A ball nut rises 50 mm on its turning screw and has to push up a steel beam above it. Your part links the two. It moves with them; guides elsewhere take all side load.

Datum: the top of the nut's flange, on the screw's axis. The nut's body, Ø27.97 mm, rises 32 mm from there. Its flange has six 5.5 mm holes on Ø38 at 0, 45, 135, 180, 225 and 315°, with screws from below. The 16 mm screw passes right through. The beam's underside is at height 59 mm; it is 3 mm thick, with a Ø26 pilot hole and four 5.5 mm holes on Ø38 at 45°, with screws from above.

The push is 1.1 kN, or 2.1 kN in a jam. Two inductive switches, their noses 25.5 mm from the axis, react to ferrous metal and may see only the nut's flange. One is level with the middle of the flange at the bottom of the stroke, the other 50 mm higher. We need 150 a year.

The switches choose the material: steel would trip the upper one all along the stroke, aluminium doesn't. Everything else is round, so it is turned from 6061-T6 and then drilled and tapped from both ends.

The body is 49 mm across, which covers the screw circle and passes the switches' noses with 1 mm to spare. It is 59 mm long. A 28 mm bore, 34 mm deep, takes the nut's body with 2 mm left at its end; above it a 20 mm bore clears the screw by 2 mm all round.

A spigot of 25.7 mm, 2.5 mm high, centres the housing in the beam and stays below the beam's far face. The M5 threads are 12.5 mm deep, with at least 2.5 mm of wall to the bore and 3 mm to the outside. Even 2.1 kN puts less than 2 MPa on the section.

The part in build123d (millimetres):

```python
"""Nut housing."""

import math
from build123d import *

HEIGHT = 220
UP = (0, 0, 1)
DOWN = (0, 0, -1)
LEFT = (1, 0, 0)


def circle(d, count, start=0):
    turns = [math.radians(start + 360 * k / count) for k in range(count)]
    return [(d / 2 * math.cos(t), d / 2 * math.sin(t)) for t in turns]


EDGE = 0.5  # lead-in chamfer
BRACKET_T = 3
PITCH = {3: 0.5, 4: 0.7, 5: 0.8, 6: 1, 8: 1.25}  # ISO 261
PLATE_T = 6
RAIL_H = 24
RAIL_Z = HEIGHT - PLATE_T - RAIL_H
NUT_Z = 118
NUT_FLANGE_T = 10
NUT_SCREWS = [spot for k, spot in enumerate(circle(38, 8)) if k % 4 != 2]  # DIN 69051 form B, size 16
HOUSING_L = RAIL_Z - BRACKET_T - NUT_Z - NUT_FLANGE_T
HOUSING_PILOT, HOUSING_SCREWS = 26, circle(38, 4, 45)
HOUSING = [(49, 0, HOUSING_L), (HOUSING_PILOT - 0.3, HOUSING_L, HOUSING_L + 2.5)]
HOUSING_BORES = [(28, 0, 34), (20, 34, HOUSING_L + 2.5)]
CUT = Mode.SUBTRACT


def at(x=0, y=0, z=0, way=UP, turn=0):
    """A place whose Z points that way. With Z up or down and no turn, its X is the part's X."""
    return Plane((x, y, z), x_dir=UP if way[0] else LEFT, z_dir=way).location * Rot(0, 0, turn)


def tap_depths(thread):
    """Depth of a blind thread, and of the hole drilled for it."""
    return 2.5 * thread, 2.5 * thread + 3 * PITCH[thread]


def blind_taps(thread, spots, z, way=UP):
    with Locations(*[at(x, y, z, way) for x, y in spots]):
        for d, depth in zip((thread, thread - PITCH[thread]), tap_depths(thread)):
            Cylinder(d / 2, depth, align=(Align.CENTER, Align.CENTER, Align.MAX), mode=CUT)


def contour(steps, inside=False):
    """Radius and height along a row of steps, with a lead-in on each corner that stands out."""
    way, points = -1 if inside else 1, []
    for k, (d, z0, z1) in enumerate(steps):
        low, high = (not 0 <= j < len(steps) or way * (d - steps[j][0]) > 4 * EDGE for j in (k - 1, k + 1))
        long = z1 - z0 > 3 * EDGE
        points += [(d / 2 - way * EDGE, z0), (d / 2, z0 + EDGE)] if low and long else [(d / 2, z0)]
        points += [(d / 2, z1 - EDGE), (d / 2 - way * EDGE, z1)] if high and long else [(d / 2, z1)]
    return points


def turned(steps, bores=None):
    inner = contour(bores, inside=True) if bores else [(0, steps[0][1])]
    if inner[-1][1] < steps[-1][2]:
        inner += [(0, inner[-1][1])] * bool(bores) + [(0, steps[-1][2])]
    with BuildSketch(Plane.XZ) as half:
        Polygon(*contour(steps), *reversed(inner), align=None)
    revolve(half.sketch, Axis.Z)


with BuildPart() as housing:
    turned(HOUSING, HOUSING_BORES)
    blind_taps(5, NUT_SCREWS, 0, DOWN)
    blind_taps(5, HOUSING_SCREWS, HOUSING_L)

result = housing.part
```
